A fixed tower in a model servo carries a 1.5 mm steel pin, and this compound gear turns on it. Take heights from the tower's top, a 3.4 mm face on which the gear rests; below -1.7 the tower widens to 6.3 mm. On a parallel axis 9.0 mm away are all its partners. An 11-tooth pinion (module 0.3, 25 deg, shift +0.25) drives it between -3.55 and -1.15, with a 15.6 mm wheel directly under that. Then comes a plain run of 7.4 mm pinion up to 4.7, and from there to 8.3 the 27-tooth wheel that it drives (module 0.5, 25 deg, shift -0.2). A boss above ends at 8.45. Stall torque is 0.089 N m for seconds, speed up to 586 rpm, greased. The gear must not wobble on its pin. We need 100,000 a year.

The driving pinion lies lower than the face this gear rests on, so the gear is shaped like a hat: the wheel hangs round the tower and the bore begins above it. The bore is 8.3 mm long, and 0.03 mm of play on the pin then allows only 0.2 deg of tilt.

The 9.0 mm centres give 49 teeth below and 9 above. The wheel is 1.9 mm thick and has 0.25 mm to its neighbours above and below. The hat is 7 mm inside, about 0.35 mm clear of the tower all round, and 9.2 mm outside, which passes the 7.4 mm pinion beside it.

Acetal suits the grease and the steel pin, and moulding forms both sets of teeth together. The gate sits in a well 0.5 mm deep under the wheel, so its stub can't touch anything. Small fillets ease the steps between wheel, hat and hub.

CAD program (CadQuery, mm):

```python
"""Second gear. Its wheel's underside is at z = 0, which puts the tower's top at z = 3.3; constants named _Z count from a plane 0.7 below the tower's top."""

from math import acos, cos, hypot, pi, radians, sin, sqrt, tan
import cadquery as cq

LEAD_IN, FINE_LEAD_IN, INNER_R = 0.3, 0.15, 0.4
RUNNING_PLAY = 0.03
MESHES = (
    (0.3, 20, 9, 51, 0.45, 0.05, 0.9),
    (0.3, 25, 11, 49, 0.25, 0.04, 1.9),
    (0.5, 25, 9, 27, 0.2, 0.05, 3.6),
    (0.65, 25, 9, 25, 0.2, 0.07, 5.6),
)
FACES = [mesh[-1] for mesh in MESHES]
GEAR_GAP = 0.25
DECK_Z = -4  # top of the gear deck
GEAR_1_Z = DECK_Z + GEAR_GAP
GEAR_2_Z = GEAR_1_Z + FACES[0] + GEAR_GAP
GEAR_3_Z = GEAR_2_Z + FACES[1] + GEAR_GAP
WHEEL_TOP_Z = GEAR_3_Z + FACES[3]
TRAIN_TOP_Z = WHEEL_TOP_Z + GEAR_GAP + FACES[2]
PIN_D = 1.5
GEAR_BORE = PIN_D + RUNNING_PLAY
HAT_D, HAT_T, HUB_D = 9.2, 1.1, 6  # gear 2 sits low over the tower like a hat, and runs on its pin from there up
DISH_DRAFT = 10
GATE_2_R = 4.9
GATE_WELL_D = 1.6
GATE_2_DEPTH = 0.5
TOWER_TOP_Z = 0.7


def peg(d, start, end, draft=0):
    """A round boss or hole, d across at the height start, narrowing toward the height end."""
    end_r = d / 2 - abs(end - start) * tan(radians(draft))
    return cq.Workplane("XZ").polyline([(0, start), (d / 2, start), (end_r, end), (0, end)]).close().revolve()


def rim(part, z, d):
    """The round edges of about that diameter at that height."""
    return (
        part.edges()
        .filter(lambda e: e.geomType() == "CIRCLE" and abs(e.Center().z - z) < 0.01 and abs(2 * e.radius() - d) < 0.25)
        .vals()
    )


def socket(d, start, end, draft=0, lead=LEAD_IN):
    """A hole with a lead-in chamfer at its mouth."""
    return peg(d, start, end, draft).union(peg(d + 2 * lead, start, start + 1.5 * lead, 45))


def tip_radius(module, teeth, shift):
    return module * (teeth / 2 + 1 + shift)


def tooth_outline(z, module, pressure_angle, teeth, shift, thinning):
    """Involute teeth; one arc, tangent to both flanks, forms each root. A tooth points to +y."""
    pressure = radians(pressure_angle)
    base, tip = module * teeth / 2 * cos(pressure), tip_radius(module, teeth, shift)
    root = tip - 2.25 * module

    def involute(angle):
        return tan(angle) - angle

    def half_angle(r):
        at_pitch = (pi / 2 + 2 * shift * tan(pressure) - thinning / module) / teeth
        return at_pitch + involute(pressure) - involute(acos(min(base / r, 1)))

    def polar(r, angle):
        return r * cos(angle), r * sin(angle)

    def root_arc(centre):
        """Radius of the circle in a gap that touches both flanks, and the radius on the gear at which it does."""
        gap = pi / teeth - half_angle(centre)
        roll = sqrt(max(centre**2 - base**2, 0)) - base * gap
        if roll > 0:
            return base * gap, hypot(base, roll)
        gap = pi / teeth - half_angle(base)
        return centre * sin(gap), centre * cos(gap)

    arc_r = 0
    for _ in range(30):
        arc_r, foot = root_arc(root + arc_r)
    start = max(base, foot)
    radii = [start + (tip - start) * (k / 4) ** 1.5 for k in range(5)]
    pitch = 2 * pi / teeth
    outline = cq.Workplane("XY", origin=(0, 0, z)).moveTo(*polar(foot, pi / 2 - half_angle(foot)))
    for n in range(teeth):
        middle = pi / 2 + n * pitch
        rise = [polar(r, middle - half_angle(r)) for r in radii]
        fall = [polar(r, middle + half_angle(r)) for r in reversed(radii)]
        if foot < start:
            outline = outline.lineTo(*rise[0])
        outline = (
            outline.spline(rise[1:], includeCurrent=True)
            .threePointArc(polar(tip, middle), fall[0])
            .spline(fall[1:], includeCurrent=True)
        )
        if foot < start:
            outline = outline.lineTo(*polar(foot, middle + half_angle(foot)))
        outline = outline.threePointArc(polar(root, middle + pitch / 2), polar(foot, middle + pitch - half_angle(foot)))
    return outline.close()


def pinion_outline(z, mesh):
    module, pressure_angle, teeth, _, shift, *_ = MESHES[mesh]
    return tooth_outline(z, module, pressure_angle, teeth, shift, 0)


def wheel_outline(z, mesh):
    module, pressure_angle, _, teeth, shift, backlash, _ = MESHES[mesh]
    return tooth_outline(z, module, pressure_angle, teeth, -shift, backlash)


hat, hub, length = TOWER_TOP_Z + HAT_T - GEAR_2_Z, WHEEL_TOP_Z - GEAR_GAP - GEAR_2_Z, TRAIN_TOP_Z - GEAR_2_Z
gear = (
    wheel_outline(0, 1)
    .extrude(FACES[1])
    .union(peg(HAT_D, FACES[1], hat, 1))
    .union(peg(HUB_D, hat, hub, 1))
    .union(pinion_outline(hub, 2).extrude(length - hub))
    .cut(socket(HAT_D - 2 * HAT_T, 0, hat - HAT_T, 1))
)
gear = gear.newObject(
    rim(gear, FACES[1], HAT_D) + rim(gear, hat, HUB_D) + rim(gear, hat - HAT_T, HAT_D - 2 * HAT_T)
).fillet(GEAR_GAP)
gear = gear.newObject(rim(gear, hat, HAT_D)).fillet(INNER_R)
gear = gear.cut(peg(GATE_WELL_D, 0, GATE_2_DEPTH, DISH_DRAFT).translate((GATE_2_R, 0, 0)))
gear = gear.cut(socket(GEAR_BORE, hat - HAT_T, length, lead=FINE_LEAD_IN))

result = gear
```
